- Job: floor of the centre frame of a 19.9 kg four-rotor aircraft. Datum: its centre, x forward, y left, in mm.
- Four arm blocks stand on the diagonals. Each has M3 threads 116, 138 and 160 from the centre, 17 either side of the diagonal, and 3 mm dowels at 149 (+17) and 127 (−17).
- Legs below, M3: (±73, ±107.5), (±41, ±107.5), (±44, ±94), and the block threads at (±70, ±94).
- M3 posts above: over the first twelve leg holes, where they take the leg screws, and at (149, ±38), (127, ±70), (−136, ±40). Below: (±55, ±68), (±98, ±22).
- A 96 × 116 circuit board, held at (±36, ±14), needs air from below.
- M6 antenna stud: (−124.5, −73.5).
- A camera 42 wide swings down ahead of x = 144. Leads drop near (112, 44) and (−112, ±41).
- Loads: 1.6 kN in plane from each arm block; landing, 0.8 kN up per leg at y = ±260.
- Outdoors, light rain. 200 a year.

The arms load this plate in its own plane, so strength at the screw holes matters more than bending stiffness. I rout it from 2 mm 7075-T6 sheet. Six screws clamp each block. If it slips under 1.6 kN, its two dowels bear first, since they have less play than the screws: 800 N each on 3 × 2 mm is 133 MPa in bearing, well under the sheet's yield of about 500 MPa.

Screw holes are 3.4 mm. They can't aim an arm, so the dowel holes are 3.1 mm. The dowels of a block are 40 mm apart, and their play lets it turn by about 0.14° at most.

The outline follows the blocks and posts, about 305 × 264 mm, with a waist at y = ±112 just outside the leg screws. The nose is cut back to x = 138 over 56 mm of width, which leaves the camera 6 mm behind it. Two 84 × 34 mm windows let air to the board, and smaller ones near the corners pass the leads. Hard landings pry at the waist's edge; that needs a test.

The model, in build123d:

```python
"""Lower plate."""

import math
from build123d import *

ARM_AZIMUTHS = (45, 135, 225, 315)
MOUTH_R = 188  # where hinge block and arm socket butt
CLEAR = {2.5: 2.9, 3: 3.4, 4: 4.5}
PLATE_T = 2
WAIST, WAIST_R = (82, 112), 16
PLATE_FLANK = [(158, 29), (158, 42), (134, 80), (133, 102), (102, 133), WAIST, (-WAIST[0], WAIST[1]), (-102, 133), (-133, 102), (-137, 84)]
LOWER_NOSE = [(138, 28)]
TAIL = (-147, 0)
WINDOW = [(96, 32), (127, 32), (127, 53), (116, 60), (96, 45)]
FLOOR_WINDOW_Y, FLOOR_WINDOW = 41, (84, 34, 8)  # air for the distribution board
DECK_POST = (36, 14)
BLOCK_SCREW_XS, BLOCK_SCREW_Y = (-28, -50, -72), 17
DOWEL_D = 3
DOWEL_PLAY = 0.1
BLOCK_DOWELS = [(-39, BLOCK_SCREW_Y), (-61, -BLOCK_SCREW_Y)]
STRUT_X = 57
LEG_POST = (16, 107.5)
ANTENNA_AT = (140 - MOUTH_R, -36)
ANGLE_HOLE_D = 6.4
HANG = (Align.CENTER, Align.CENTER, Align.MAX)


def four(x, y):
    return [(x, y), (-x, y), (-x, -y), (x, -y)]


def both_sides(points, *middle):
    return [*points, *middle, *[(x, -y) for x, y in reversed(points)]]


def from_hinge(azimuth, x, y):
    """Where a point of a hinge block lies in the plan."""
    return tuple(Vector(MOUTH_R + x, y).rotate(Axis.Z, azimuth))[:2]


BLOCK_SCREWS = [(x, side * BLOCK_SCREW_Y) for x in BLOCK_SCREW_XS for side in (1, -1)]
HINGE_SCREWS = [from_hinge(a, *p) for a in ARM_AZIMUTHS for p in BLOCK_SCREWS]
HINGE_DOWELS = [from_hinge(a, *p) for a in ARM_AZIMUTHS for p in BLOCK_DOWELS]
SHARED_SCREW = from_hinge(ARM_AZIMUTHS[0], BLOCK_SCREW_XS[-1], BLOCK_SCREW_Y)  # holds both hinge block and leg socket
LEG_POSTS = four(STRUT_X + LEG_POST[0], LEG_POST[1]) + four(STRUT_X - LEG_POST[0], LEG_POST[1]) + four(2 * STRUT_X - SHARED_SCREW[0], SHARED_SCREW[1])
END_POSTS = both_sides([(149, 38), (127, 70), (-136, 40)])
MAIN_POSTS = LEG_POSTS + END_POSTS
PAYLOAD_POSTS = four(55, 68) + four(98, 22)


def rounded(points, radius):
    with BuildSketch() as sketch:
        Polygon(*points, align=None)
        fillet(sketch.vertices(), radius)
    return sketch.sketch


def sharp(sketch):
    """The corners of a sketch at which its edges don't run on smoothly."""
    ways = lambda v: [e % end for e in sketch.edges() for end in (0, 1) if (e @ end - Vector(v)).length < 1e-4]
    return [v for v in sketch.vertices() if len(w := ways(v)) == 2 and w[0].cross(w[1]).length > 0.02]


def bore(places, d, depth):
    """Round holes that start at each place and run along its -z."""
    with Locations(*places):
        Cylinder(d / 2, depth, align=HANG, mode=Mode.SUBTRACT)


def on_top(points, z):
    return [Pos(x, y, z) for x, y in points]


def main_plate(nose):
    with BuildSketch() as plan:
        Polygon(*both_sides(nose + PLATE_FLANK, TAIL), align=None)
        fillet([v for v in plan.vertices() if math.dist((abs(v.X), abs(v.Y)), WAIST) < 0.01], WAIST_R)
        fillet(sharp(plan), 2.5)
        for sx, sy in four(1, 1):
            add(rounded([(sx * x, sy * y) for x, y in WINDOW][::sx * sy], 3), mode=Mode.SUBTRACT)
        with Locations(*HINGE_SCREWS, *MAIN_POSTS):
            Circle(CLEAR[3] / 2, mode=Mode.SUBTRACT)
    return plan.sketch


with BuildPart() as plate:
    with BuildSketch():
        add(main_plate(LOWER_NOSE))
        with Locations((0, FLOOR_WINDOW_Y), (0, -FLOOR_WINDOW_Y)):
            RectangleRounded(*FLOOR_WINDOW, mode=Mode.SUBTRACT)
    extrude(amount=PLATE_T)
    bore(on_top(HINGE_DOWELS, PLATE_T), DOWEL_D + DOWEL_PLAY, PLATE_T)
    bore(on_top(PAYLOAD_POSTS + four(*DECK_POST), PLATE_T), CLEAR[3], PLATE_T)
    bore(on_top([from_hinge(ARM_AZIMUTHS[2], *ANTENNA_AT)], PLATE_T), ANGLE_HOLE_D, PLATE_T)

result = plate.part
```
